- Holds a small video camera under a drone's nose and tilts it from 10° above level to straight down.
- Datum: the camera's centre, x forward, y to port. The tilt axis is y, through the datum.
- Camera: 19 mm cube, 10 g. A 12 mm lens leaves the front face; two M2 threads in that face lie at 7 mm across and 7 mm up, and diagonally opposite. Its lead leaves to port.
- Drive: a micro servo to starboard, its shaft on the tilt axis, 0.18 N m peak. Its plastic arm has a 7.2 mm hub and a blade pointing forward, 5.4 mm wide at the shaft and 3.6 mm at 16 mm out. Hub and blade end at y = -13.3; the servo's fixed collar ends at y = -17.5. An M2 screw, with a head 4 mm across and 1.6 mm high, enters the shaft from the camera's side.
- Above: the flat underside of the camera's mount, 14 mm over the tilt axis.
- Open air, dust, rotor vibration.
- Yearly need: 30.

With the camera's centre on the shaft, its weight hardly loads the servo, and 10 g can hang from one side. The cradle is therefore an L: a front plate and one side wall, open to port for the lead.

The front plate is 2.4 mm thick, with a 12.4 mm hole for the lens and two 2.3 mm holes for the camera's screws.

The side wall reaches out to y = -17, leaving 0.5 mm to the servo's collar. A pocket 3.7 mm deep takes the servo's own arm, with 0.15 mm beside the blade. The arm's shape carries the torque, so no spline has to be printed. The blade is longer than the cradle, so the pocket runs out through the front.

Under the pocket, 1.8 mm of floor takes the shaft's screw. A 4.6 mm counterbore, 1.8 mm deep, sinks its head clear of the camera.

As they turn, the cradle rises at most 12.4 mm above the axis and the camera's rear edge 13.4 mm, so they pass under the mount with 1.6 mm and 0.6 mm to spare.

It is printed in PETG on its front plate, which puts the face that locates the camera parallel to the bed.

The model, in build123d:

```python
"""Camera cradle."""

from build123d import *

SLIP = 0.3  # play round the hub of the servo's arm; half of it on each side of the blade
MICRO_COLLAR = 10.8
HORN_THICK = 1.5
HORN_MID = 14.25
HORN_RADII = (16, 21)
HORN_HUB = 7.2
HORN_TOP = HORN_MID + HORN_THICK / 2
CAMERA_AT, CAMERA_SIZE, LENS_D, CAMERA_SCREW = (222, 0, -45), 19, 12, 7
CRADLE_SIDE, CRADLE_FRONT, CRADLE_FLOOR = 7.5, 2.4, 1.8
SIDES = (1, -1)


def rod(start, end, d, end_d=None):
    """A cylinder or a cone from one point to another."""
    way = Vector(end) - Vector(start)
    plane = Plane(start, z_dir=way)
    return Solid.make_cone(d / 2, end_d / 2, way.length, plane) if end_d else Solid.make_cylinder(d / 2, way.length, plane)


def upright(x, y, z0, z1, d, end_d=None):
    return rod((x, y, z0), (x, y, z1), d, end_d)


def prism(plane, corners, start, end):
    """An outline on a plane, drawn out along its normal."""
    face = Face(Wire.make_polygon([plane.from_local_coords((u, v, start)) for u, v in corners]))
    return Solid.extrude(face, plane.z_dir * (end - start))


def both_sides(half):
    return half + [(x, -y) for x, y in reversed(half)]


def across(side):
    """Turns z to port or to starboard."""
    return Rot(-90 * side, 0, 0)


CAMERA = Pos(CAMERA_AT)
CAMERA_SERVO = CAMERA * Pos(0, -CAMERA_SIZE / 2 - CRADLE_SIDE - 0.5 - MICRO_COLLAR, 0) * across(1)


def horn_blade(play=0):
    """The outline of a micro servo's arm."""
    return both_sides([(0, -2.7 - play), (HORN_RADII[0], -1.8 - play)])


half = CAMERA_SIZE / 2
side = -half - CRADLE_SIDE
servo = CAMERA.inverse() * CAMERA_SERVO
with BuildPart() as cradle:
    with BuildSketch():
        Polygon((-6, side), (half + CRADLE_FRONT, side), (half + CRADLE_FRONT, half + 1), (half, half + 1), (half, -half - 0.2), (-6, -half - 0.2), align=None)
    extrude(amount=half + 1, both=True)
    with BuildSketch(Plane.YZ.offset(half)):
        Circle(LENS_D / 2 + 0.2)
        with Locations([(k * CAMERA_SCREW, k * CAMERA_SCREW) for k in SIDES]):
            Circle(1.15)
    extrude(amount=CRADLE_FRONT, mode=Mode.SUBTRACT)
    key = [upright(0, 0, 0, HORN_TOP, HORN_HUB + 2 * SLIP), prism(Plane.XY, horn_blade(SLIP / 2), 0, HORN_TOP)]  # the servo's own arm lies in this pocket and turns the cradle
    add([servo * tool for tool in (*key, upright(0, 0, 0, 20, 2.3), upright(0, 0, HORN_TOP + CRADLE_FLOOR, 20, 4.6))], mode=Mode.SUBTRACT)

result = cradle.part
```
